A robot's drive wheel has a sealed motor in its hub, and worn tyres must come off without opening it. This part retains the airless tyre on the wheel's inner side. The tyre sits on a 270 mm diameter, and its side has a recess for this part, 285 mm across and 5 mm deep; the hub's side offers a flat seat 5 mm below the wheel's inner face, with six M5 threads evenly spaced on a 125 mm radius. A fixed plate stands 12 mm from that face, with screw heads in between, so nothing may project. Expect 320 N sideways from the tyre, wet grass and paint. Each robot has two such wheels, which makes 600 parts a year.

A flat ring that unscrews is enough, because the tyre then slides off sideways. It is 5 mm thick, which fills the recess and ends flush with the wheel's face.

The outside is 284 mm, so it stands 7 mm above the tyre's seat all round. With so short an overhang, 5052-H32 sheet carries the side load easily. Laser cutting gives the outline without a tool; powder coating protects it from wet grass and paint.

The six holes are countersunk to 11.2 mm for M5 heads. That keeps the screws out of the gap to the fixed plate. Each countersink is about 2.9 mm deep and leaves 2.1 mm of straight hole under it. The 232 mm bore leaves 3.4 mm of metal inside each head.

The part in CadQuery (millimetres):

```python
"""Tyre ring."""

import cadquery as cq

CLEAR = {3: 3.4, 4: 4.5, 5: 5.5, 6: 6.6, 8: 8.5}  # clearance holes by thread
SUNK = {3: 6.72, 4: 8.96, 5: 11.2}  # countersinks for ISO 10642 heads
RIM_FLANGE_D = 284
TYRE_RING_T, TYRE_RING_BORE, TYRE_RING_R = 5, 232, 125  # the inner flange unbolts, so a tyre comes off a closed motor
HUB_BOLTS = 6

result = (
    cq.Workplane("XY")
    .circle(RIM_FLANGE_D / 2)
    .circle(TYRE_RING_BORE / 2)
    .extrude(-TYRE_RING_T)
    .faces(">Z")
    .workplane(origin=(0, 0, 0))
    .polarArray(TYRE_RING_R, 180 / HUB_BOLTS, 360, HUB_BOLTS)
    .cskHole(CLEAR[5], SUNK[5], 90)
)
```
